This is the level floor in a robot's foot that carries two 5 kg battery packs and the column. Datum: x across, y rearward from the axle, in mm.

- Inside of the skirt: rounded square, half width 244. Its sides draw in fore and aft of the axle, to x ±231.5 at y ±111.
- Below: ribs with M5 nuts at (±114.5, ±60) and (±60, ±94). The packs cover x ±100, y ±150, and need a flat floor.
- Column feet: M5 at (±156, ±102). A 200 N push on the robot's top puts 600 N on each, up or down.
- M5 threads for straps (±123, ±122), battery stops (±45, ±168), spring caps (±139, 26 and 70) and skirt hangers (±223, -1 and 21).
- M4 threads at (±40, -116) and (±231, -36).
- Springs of 28 diameter pass at (±139, 48).
- Cables pass at (±143, -22), 24 x 70.
- Two circuit boards below, together 146 x 96, must come out upward.
- 1,000 a year.

Many threads and a flat top suggest one laser-cut steel plate, tapped directly. At 5 mm thick it gives an M5 screw one diameter of thread.

The thickness must also carry the column. Its feet stand 59 mm from the nearest rib screw, so an upward 600 N bends the plate with 35 N m. The spring's hole lies close by and leaves a strip some 60 mm wide: 35,000 / 250 = 140 MPa, against 235 MPa for S235.

The outline is a rounded square of 239 mm half width, which leaves about 5 mm to the skirt at the middle of each side. The tightest spots lie toward the corners: near (±231, ±111) the gap is about 2 mm. A half width of 241 mm would still leave 3 mm at the middle, but only about 0.1 mm at those spots, which paint and the skirt's tolerance would use up. A 164 x 116 mm window in the middle lets the circuit boards out without lifting the deck; the packs bridge it.

The rib screws are countersunk, since some lie under the packs. The springs pass through 30 mm holes. The cable openings are 26 x 72 mm with 10 mm corners, so that an edge strip can follow them.

The model, in CadQuery:

```python
"""Battery deck."""

import math
import cadquery as cq

SIDE_SCREW_Y = 10
TRAY_EARS = ((40, -116), (-40, -116), (231, -36), (-231, -36))
ARM_X = 139
ARM_SEAT = -48
ARM_SPRING = (28, 3)
SPRING_CAP_HOLES = 22
RIB_AT = (98, 77.5)
RIB_HOLES = (16.5, 40, 60)
DECK_A, DECK_Z, DECK_T, DECK_WINDOW = 239, 197, 5, (164, 116)  # the motor drivers come out through the window
HANGER_HOLES = (223, 11)
STRAP_Y = 122
STRAP_HOLE = 123
CHOCK_HOLES = (45, 168)
ARCH_FOOT = (156, 102)
WAY_R = 10
DECK_WAYS, DECK_WAY = (143, -22), (26, 72)
CLEAR = {3: 3.4, 4: 4.5, 5: 5.5, 6: 6.6, 8: 9}  # ISO 273 clearance holes
SINK_D = {3: 6.8, 5: 11.3}  # for ISO 10642
SIDES = (1, -1)


def corners(u, v):
    return [(i * u, j * v) for j in SIDES for i in SIDES]


def pair(u, v=0):
    return [(side * u, v) for side in SIDES]


def round_square(plane, a):
    """A rounded square of half width a: four long arcs and four corners."""
    side_r, corner_r = 3 * a, 0.7 * a
    inset, reach = side_r - a, side_r - corner_r
    centre = (math.sqrt(2 * reach ** 2 - inset ** 2) - inset) / 2  # of the corner arc, in x and y
    x = (centre + inset) * side_r / reach - inset  # where the side meets the corner
    y = centre * side_r / reach
    mid = centre + corner_r / math.sqrt(2)
    outline = plane.moveTo(x, -y)
    for c, s in ((1, 0), (0, 1), (-1, 0), (0, -1)):
        side_mid, side_end, corner_mid, corner_end = (
            (c * u - s * v, s * u + c * v) for u, v in ((a, 0), (x, y), (mid, mid), (y, x)))
        outline = outline.threePointArc(side_mid, side_end).threePointArc(corner_mid, corner_end)
    return outline.close()


def ways(places, size):
    """Rounded openings through the deck."""
    return (
        cq.Workplane("XY", origin=(0, 0, DECK_Z))
        .pushPoints(places)
        .rect(*size)
        .extrude(DECK_T)
        .edges("|Z")
        .fillet(WAY_R)
    )


SPRING_Y = -ARM_SEAT
RIB_TOP_SCREWS = (corners(RIB_AT[0] + RIB_HOLES[0], RIB_HOLES[2])
                  + corners(RIB_HOLES[2], RIB_AT[1] + RIB_HOLES[0]))
POSTS = pair(ARM_X, SPRING_Y)
SPRING_CAP_SCREWS = [(x, y + side * SPRING_CAP_HOLES) for x, y in POSTS for side in SIDES]
HANGER_SCREWS = [(x, y + SIDE_SCREW_Y) for x, y in corners(*HANGER_HOLES)]
STRAP_SCREWS = corners(STRAP_HOLE, STRAP_Y)
CHOCK_SCREWS = corners(*CHOCK_HOLES)
ARCH_SCREWS = corners(*ARCH_FOOT)

deck = (
    round_square(cq.Workplane("XY", origin=(0, 0, DECK_Z)), DECK_A)
    .extrude(DECK_T)
    .cut(ways([(0, 0)], DECK_WINDOW))
    .cut(ways(pair(*DECK_WAYS), DECK_WAY))
)

result = (
    deck.faces(">Z").workplane(origin=(0, 0, 0))
    .pushPoints(RIB_TOP_SCREWS).cskHole(CLEAR[5], SINK_D[5], 90)
    .pushPoints(POSTS).hole(ARM_SPRING[0] + 2)
    .pushPoints(STRAP_SCREWS + ARCH_SCREWS + CHOCK_SCREWS + SPRING_CAP_SCREWS + HANGER_SCREWS).hole(5)
    .pushPoints(TRAY_EARS).hole(4)
)
```
